The lower edge of a thin ABS hood has to be held to an aluminium floor plate, once on each side. The hood's wall is 3 mm thick, flat and upright there, and its outside must show no screw or sink mark. The plate is 2 mm thick and lies at the foot of the wall. An M4 × 10 button screw comes up through it, with its axis 8.1 mm from the wall's inner face. Someone pulling at the hood may load each side with 100 N. The plate comes off now and then for service. The shop needs 120 of these small anchors a year.

A screw can't go through the wall, so a block glued to its inside takes the screw from below. ABS is the hood's own material: the same glue softens both, and they grow alike with heat.

The block is 30 mm long, 16 mm deep and 20 mm high. With 0.1 mm of glue, half its depth puts the thread on the screw's axis. The glued face is 30 × 20 = 600 mm², so 100 N gives less than 0.2 MPa on average. An outward pull at the hood's rim, 5 mm below the block, has a lever of 15 mm to the middle of that face: 1500 N mm over 30 × 20² / 6 = 2000 mm³ adds 0.75 MPa at its lower edge. The peak of about 0.9 MPa is still low for ABS glued with solvent, which holds several MPa.

An M4 thread runs right through the height, which lets the tap pass and chips fall out. The screw reaches 8 mm into it, two diameters, which is enough for occasional service in plastic. There are 6 mm of wall on each side of the thread. At 120 a year the block is simply milled from solid, and being symmetrical it fits both sides.

CAD program (build123d, mm):

```python
"""Hood block. Glued to the inside of the hood's wall by either 30 x 20 face; takes a screw through the floor plate.
z = 0 is the top of that plate, and the screw comes up along the z axis."""

from build123d import *

Z = Vector(0, 0, 1)
HOOD_BLOCK = (30, 16, 20)


def frame(at, z, x=None):
    return Location(Plane(origin=at, z_dir=z, x_dir=x))


def both(v):
    return (-v, v)


def block(xs, ys, zs, mode=Mode.ADD):
    (x0, x1), (y0, y1), (z0, z1) = sorted(xs), sorted(ys), sorted(zs)
    with Locations((x0, y0, z0)):
        Box(x1 - x0, y1 - y0, z1 - z0, align=(Align.MIN,) * 3, mode=mode)


def round_bar(starts, way, d, length, mode=Mode.ADD, end_d=None):
    """A cylinder, or a cone to end_d, from each start along way."""
    with Locations(*[frame(p, way) for p in starts]):
        if end_d is None:
            Cylinder(d / 2, length, align=(Align.CENTER, Align.CENTER, Align.MIN), mode=mode)
        else:
            Cone(d / 2, end_d / 2, length, align=(Align.CENTER, Align.CENTER, Align.MIN), mode=mode)


def hole(starts, way, d, depth, end_d=None):
    round_bar(starts, way, d, depth, Mode.SUBTRACT, end_d)


with BuildPart() as pad:
    block(both(HOOD_BLOCK[0] / 2), both(HOOD_BLOCK[1] / 2), (0, HOOD_BLOCK[2]))
    hole([(0, 0, 0)], Z, 4, HOOD_BLOCK[2])

result = pad.part
```
